In a pneumatic gripper this piece links the piston to two jaws, and turns its 9.6 mm rise into 8 mm of travel for each jaw, outward. Needed: 1,500 a year. Sizes in mm, closed, from the piston axis (X) and the base (Z).
- Each jaw has a slot leaning inward at 40° to the axis: 8 wide and 3.62 deep, behind two lips 3.24 thick and 4.2 apart. Its back wall passes X18.08 at Z38.3.
- The jaws run in a channel with its floor at Z38, a cover at Z57, and 11 between its upper walls.
- A sealed guide bore of 10 runs from Z27.6 to Z38.
- The piston's socket, bore 10, ends at Z11.8; an M5 screw enters 21.1 beyond that.
- It is lowered into place from above.
- Pull at 8 bar: 820 N, shared by both jaws. Greased sliding contact.

Floor and cover leave 19 mm; less the 9.6 stroke, that is 9.4. The head is 8.8 high, with 0.3 free at each end of the stroke.

Its two hooks are 7.6 wide and 3.5 thick, each on a 2.8 web. Half the pull gives 410 / sin 40° = 640 N a hook, or 20 MPa on average over a web 11.5 long. The outer face opens the jaw and the two inner faces close it.

Head and rod are one piece of 16MnCr5, milled from flat bar with the rod turned, then case-hardened and ground, because both slide. A rounded groove under the head lets the wheel run out. Inside corners have a 0.5 radius, and the hook's edges are chamfered to clear those in the jaw.

The rod is 9.94 in diameter, threaded M5 for 22.5 mm. Its end has a slim 1 mm chamfer that leads it through the seal.

The part in FreeCAD (millimetres):

```python
"""Wedge."""

import FreeCAD as App
import Part
from FreeCAD import Vector
from math import cos, radians, sin, tan

HEIGHT = 58.5
ROD_D, ROD_PLAY = 10, 0.06
PISTON_Z = 2.8
SOCKET_Z = 9
PISTON_SCREW = 5
SLOPE = 40  # degrees from the piston's axis
WEDGE_Z, WEDGE_H, WEDGE_L = 38.3, 8.8, 33
HOOK_X, HOOK_W, HOOK_T = 18, 7.6, 3.5
WEB_W, GROOVE_W = 2.8, 3.5
ROOT_R, HOOK_CHAMFER = 0.5, 0.5  # inside corners of the hardened pieces, and the edges that run past them or lead in
ROD_Z = PISTON_Z + SOCKET_Z
ROD_THREAD_L, ROD_LEAD = 22.5, 1
RUN_OUT_D, FLAT_DROP = 1.5, 2  # groove for the grinding wheel under the head, and how far the head's sides run past it
HOOK_OUT = HOOK_X * cos(radians(SLOPE)) + WEDGE_Z * sin(radians(SLOPE))  # the face that opens the jaw
HOOK_IN = HOOK_OUT - HOOK_T  # the faces that close it
CORE_FACE = HOOK_IN - GROOVE_W
RATIO = tan(radians(SLOPE))
DRILL_POINT = 140
PITCH = {2.5: 0.45, 3: 0.5, 5: 0.8}
FORE = Vector(0, 1, 0)


def drilled(d, depth):
    return Part.makeCylinder(d / 2, depth)


def drilled_blind(d, depth):
    point = Part.makeCone(d / 2, 0, d / 2 / tan(radians(DRILL_POINT / 2)), Vector(0, 0, depth))
    return drilled(d, depth).fuse(point)


def core_depth(thread, length):
    return length + 2 * PITCH[thread]


def tapped(thread, length):
    return drilled(thread, length).fuse(drilled_blind(thread - PITCH[thread], core_depth(thread, length)))


def on_slope(depth, z):
    """The x at which the right slope of that depth passes the height z."""
    return (depth - z * sin(radians(SLOPE))) / cos(radians(SLOPE))


def rounded_bar(x, y, width, height, z, length):
    """A bar along z, centred on x and y, with rounded long edges."""
    bar = Part.makeBox(width, height, length, Vector(x - width / 2, y - height / 2, z))
    return bar.makeFillet(ROOT_R, [e for e in bar.Edges if e.BoundBox.ZLength > length / 2])


def chamfer_bar(x, y, z, length):
    """A square bar along z that chamfers an edge at x and y."""
    c = HOOK_CHAMFER
    points = [Vector(x + c, y, z), Vector(x, y + c, z), Vector(x - c, y, z), Vector(x, y - c, z)]
    return Part.Face(Part.makePolygon(points + points[:1])).extrude(Vector(0, 0, length))


ACROSS_SLOPE = App.Placement(Vector(0, 0, 0), App.Rotation(
    FORE,
    Vector(cos(radians(SLOPE)), 0, sin(radians(SLOPE))),
    Vector(sin(radians(SLOPE)), 0, -cos(radians(SLOPE))),
    "ZXY"))
ACROSS_HEAD = App.Placement(Vector(0, 0, 0), App.Rotation(FORE, Vector(0, 0, 1), Vector(1, 0, 0), "ZXY"))
WEDGE_TOP = WEDGE_Z + WEDGE_H
WEDGE_TOE_Z = WEDGE_Z + (HOOK_X - WEDGE_L / 2) / RATIO
HOOK_FOOT = WEDGE_L / 2 - on_slope(HOOK_IN - GROOVE_W / 2, WEDGE_Z)  # from the toe to the middle of the groove

# right half of the head
profile = [Vector(x, -HOOK_W / 2, z) for x, z in (
    (0, WEDGE_Z),
    (WEDGE_L / 2 - HOOK_CHAMFER, WEDGE_Z),
    (WEDGE_L / 2, WEDGE_Z + HOOK_CHAMFER),
    (WEDGE_L / 2, WEDGE_TOE_Z),
    (on_slope(HOOK_OUT, WEDGE_TOP), WEDGE_TOP),
    (0, WEDGE_TOP),
)]
head = Part.Face(Part.makePolygon(profile + profile[:1])).extrude(FORE * HOOK_W)

# the grooves in which the jaw's lips run, and the hook's chamfers
for side in (-1, 1):
    groove = rounded_bar(side * (WEB_W + HOOK_W) / 2, (CORE_FACE + HOOK_IN) / 2, HOOK_W, GROOVE_W, -HEIGHT, HEIGHT)
    head = head.cut(groove.transformed(ACROSS_SLOPE.toMatrix()))
    for depth in (HOOK_IN, HOOK_OUT):
        edge = chamfer_bar(side * HOOK_W / 2, depth, -HEIGHT, HEIGHT)
        head = head.cut(edge.transformed(ACROSS_SLOPE.toMatrix()))

# lead-in under the hook's sides
for side in (-1, 1):
    edge = chamfer_bar(side * HOOK_W / 2, WEDGE_Z, WEDGE_L / 2 - HOOK_FOOT, HOOK_FOOT)
    head = head.cut(edge.transformed(ACROSS_HEAD.toMatrix()))

head = head.fuse(head.mirror(Vector(0, 0, 0), Vector(1, 0, 0))).removeSplitter()

# rod
rod_r = (ROD_D - ROD_PLAY) / 2
lead = Part.makeCone(rod_r - ROD_LEAD * tan(radians(20)), rod_r, ROD_LEAD, Vector(0, 0, ROD_Z))
rod = Part.makeCylinder(rod_r, WEDGE_Z - ROD_Z - ROD_LEAD, Vector(0, 0, ROD_Z + ROD_LEAD)).fuse(lead)
wedge = head.fuse(rod).removeSplitter()

wedge = wedge.cut(Part.makeTorus(rod_r, RUN_OUT_D / 2, Vector(0, 0, WEDGE_Z - RUN_OUT_D / 2)))
for side in (-1, 1):
    flat = rounded_bar(side * (HOOK_W + ROD_D) / 2, WEDGE_Z, ROD_D, 2 * FLAT_DROP, -ROD_D / 2, ROD_D)
    wedge = wedge.cut(flat.transformed(ACROSS_HEAD.toMatrix()))

wedge = wedge.cut(tapped(PISTON_SCREW, ROD_THREAD_L).translated(Vector(0, 0, ROD_Z)))

result = wedge.removeSplitter()
Part.show(result)
```
